Six times a year a filling robot needs the carrier that holds its gripper and its exchangeable pair of needles on one 58 mm wrist flange, in peroxide gas. From the flange's axis, the interfaces are four M5 screws and a 5 mm pin on a 31.5 mm circle with a centring sleeve of 16 mm seat (anticlockwise from the front, seen from the gripper's side, the screws lie at 67.5°, 157.5°, 247.5° and 337.5°, and the pin at 202.5°); a gripper 72 mm long, centred 72 mm behind, with M5 screws at 52 and 92 mm; and, in front, a needle holder with a 12 × 36 mm body centred at 70 mm, keyed by two 3 mm pins at 50 mm, 16 mm either side, and held by a 12 mm magnet between them. The robot's payload is 3.5 kg, reckoned for strength at the fingertips, 150 mm from the flange, and the needle holder is changed by another robot.

Everything lies in one plane, so a flat 6 mm plate of 316 does the job. It is laser-cut, and its pin, sleeve and magnet holes are then finished to size.

The bar is 58 mm wide, like the flange, and 190 mm long. Its tail ends flush with the gripper. The payload at the fingertips bends it by 34 N × 150 mm = 5.1 N m. At the gripper's first screw, where 52.5 mm of width remains, that is 16 MPa.

The front has an open notch, 36.4 mm wide, so the needle holder has 0.2 mm of play on each side. Chamfers of 3 mm at the notch's mouth lead it in. The two pins set its place, and the magnet only has to hold it. The notch's root therefore has 0.2 mm of play too, and lies 63.8 mm from the flange's axis: at 64 mm, just where the holder's body begins, a laser-cut edge 0.1 mm proud would keep the holder off its pins. The outer corners are rounded, by 14 mm at the tail.

CAD program (build123d, mm):

```python
"""Tool bar. Carries the gripper, and has a notch that takes the needles' carrier"""

import math
from build123d import *

CLEAR = {3: 3.4, 4: 4.5, 5: 5.5, 6: 6.6, 8: 9}


def circle(pcd, count, start=0):
    return [(pcd / 2 * math.cos(math.radians(start + 360 * k / count)), pcd / 2 * math.sin(math.radians(start + 360 * k / count))) for k in range(count)]


FLANGE_D = 58
ISO_PCD = 31.5
ISO_SCREWS, ISO_PIN = circle(ISO_PCD, 4, -22.5), circle(ISO_PCD, 1, 202.5)  # the pin lies midway between two screws
PILOT_SEAT = 16
TOOL_T = 6
TOOL_REACH = 70
GRIPPER_X = -72
GRIPPER = (48, 72, 70)
GRIPPER_SCREWS = [(0, -20), (0, 20)]
GRIPPER_SEAT = Pos(GRIPPER_X, 0) * Rot(0, 0, -90)  # turned so that its two screws lie along the bar
CARRIER = (12, 36)
CARRIER_PLAY = 0.2  # at the notch's sides and root, so that the pins alone set the carrier's place
MAGNET_D = 12
MAGNET_AT = (TOOL_REACH - 20, 0)
CARRIER_PINS = [(MAGNET_AT[0], side * 16) for side in (1, -1)]
CARRIER_PIN = 3
LOW = (Align.CENTER, Align.CENTER, Align.MIN)


def outline(corners, plane=Plane.XY):
    """A face through corners (u, v); a third value rounds the corner, or chamfers it if negative."""
    turning = sum(a[0] * b[1] - a[1] * b[0] for a, b in zip(corners, [*corners[1:], corners[0]]))
    with BuildSketch(plane) as sketch:
        Polygon(*[c[:2] for c in (corners if turning > 0 else corners[::-1])], align=None)
        for u, v, size in [c for c in corners if len(c) > 2 and c[2]]:
            corner = sketch.vertices().sort_by_distance((u, v, 0))[0]
            fillet(corner, size) if size > 0 else chamfer(corner, -size)
    return sketch.sketch


def raise_up(face, z0, z1, mode=Mode.ADD):
    """Extrudes a face of the XY plane from z0 to z1."""
    extrude(face.moved(Pos(0, 0, z0)), z1 - z0, dir=(0, 0, 1), mode=mode)


def bores(d, points, z0, z1, at=Location(), mode=Mode.SUBTRACT):
    """Round holes (or pins) at points of a frame, from z0 to z1 along its Z."""
    with Locations(*[at * Pos(x, y, min(z0, z1)) for x, y in points]):
        Cylinder(d / 2, abs(z1 - z0), align=LOW, mode=mode)


CENTRE = [(0, 0)]


def tool_seat():
    """A tool's holes for the flange's screws and pin, and for its pilot."""
    bores(CLEAR[5], ISO_SCREWS, 0, TOOL_T)
    bores(5, ISO_PIN, 0, TOOL_T)
    bores(PILOT_SEAT, CENTRE, 0, TOOL_T)


tail, tip, half = GRIPPER_X - GRIPPER[1] / 2, TOOL_REACH + 12, FLANGE_D / 2
root, notch = TOOL_REACH - CARRIER[0] / 2 - CARRIER_PLAY, CARRIER[1] / 2 + CARRIER_PLAY
side = [(tail, half, 14), (tip, half, 4), (tip, notch, -3), (root, notch)]
with BuildPart() as bar:
    raise_up(outline(side + [(x, -y, *size) for x, y, *size in side[::-1]]), 0, TOOL_T)
    tool_seat()
    bores(CLEAR[5], GRIPPER_SCREWS, 0, TOOL_T, GRIPPER_SEAT)
    bores(MAGNET_D, [MAGNET_AT], 0, TOOL_T)
    bores(CARRIER_PIN, CARRIER_PINS, 0, TOOL_T)

result = bar.part
```
